The battery box under a drone's hub has a door on its left side. The wall in front closes the box and carries that door's two hinges.

Datum: the middle of the wall's lower edge, x to the right.
- Floor below: 4 mm thick. Hub plate above: 2.5 mm thick, 186 mm higher.
- Both have slots 20.1 × 1.7 mm, centred at x = ±45 and ±114.
- The shut door and the right wall have their inner faces at x = −128.5 and 128.5.
- Hinges: pin at x = −132, two M2 screws each, 9 mm from the pin, at heights 65 ± 6 and 133 ± 6.
- Load: a door of about 0.1 kg. Separate posts carry the cargo.
- The box must come off the hub for repair.
- 150 a year, outdoors, no tooling.

Because posts carry the cargo, this wall only encloses the box and holds a light door. Phenolic laminate 1.5 mm thick is enough and is routed to shape without tooling.

The panel measures 256.6 × 186 mm, which leaves 0.2 mm at each end. Four tabs on each long edge, 16 mm wide, reach 4 mm down and 2.5 mm up, flush with the outer faces of floor and hub plate. The lower edge is set in epoxy. The upper tabs stay dry, so the box can be drawn down off the hub.

Laminate this thin holds no useful M2 thread. The four hinge holes are therefore plain, 2.4 mm in diameter, for screws with nuts. They lie at x = −123, which is 9 mm from the hinge pin. Tab roots have 1.2 mm radii against cracking, and the tips are chamfered so that four tabs enter together.

The part in build123d (millimetres):

```python
"""Front wall."""

from build123d import *

CLEAR = {2: 2.4, 3: 3.4, 4: 4.5}
PLATE_T = 2.5
PANEL_T = 1.5
TAB_L = 16
TAB_BLEND = 1.2
TAB_LEAD = 0.6
BOX_X = 130
BOX_H = 186
FLOOR_T = 4
WALL_TABS = (-114, -45, 45, 114)
WALL_L = 2 * (BOX_X - PANEL_T) - 0.4
DOOR_HINGES_Z = (65, 133)  # above the floor
BUTT_K = 4
BUTT_HOLE_X = 9
BUTT_HOLE_Y = 6


def screw_holes(points, d):
    with Locations(*points):
        Circle(CLEAR[d] / 2, mode=Mode.SUBTRACT)


def panel_sketch(length, height, tabs, below, above):
    """A wall that stands on y = 0, with tabs that reach so far into the plates below and above."""
    with BuildSketch() as panel:
        Rectangle(length, height, align=(Align.CENTER, Align.MIN))
        with Locations(*[(x, -below) for x in tabs]):
            Rectangle(TAB_L, below + height + above, align=(Align.CENTER, Align.MIN))
        fillet([v for v in panel.vertices() if abs(v.X) < length / 2 - 0.01 and -0.01 < v.Y < height + 0.01], TAB_BLEND)
        corners = panel.vertices().group_by(Axis.Y)
        chamfer(corners[0] + corners[-1], TAB_LEAD)
    return panel.sketch


def hinge_holes(corner, way):
    """For the door's hinges, on a panel whose corner of the box lies at x = corner."""
    return [(corner + way * (BUTT_HOLE_X - BUTT_K / 2), z + dz) for z in DOOR_HINGES_Z for dz in (-BUTT_HOLE_Y, BUTT_HOLE_Y)]


holes = hinge_holes(-BOX_X, 1)
thread = 2

with BuildPart() as wall:
    with BuildSketch():
        add(panel_sketch(WALL_L, BOX_H, WALL_TABS, FLOOR_T, PLATE_T))
        screw_holes(holes, thread)
    extrude(amount=PANEL_T)

result = wall.part
```
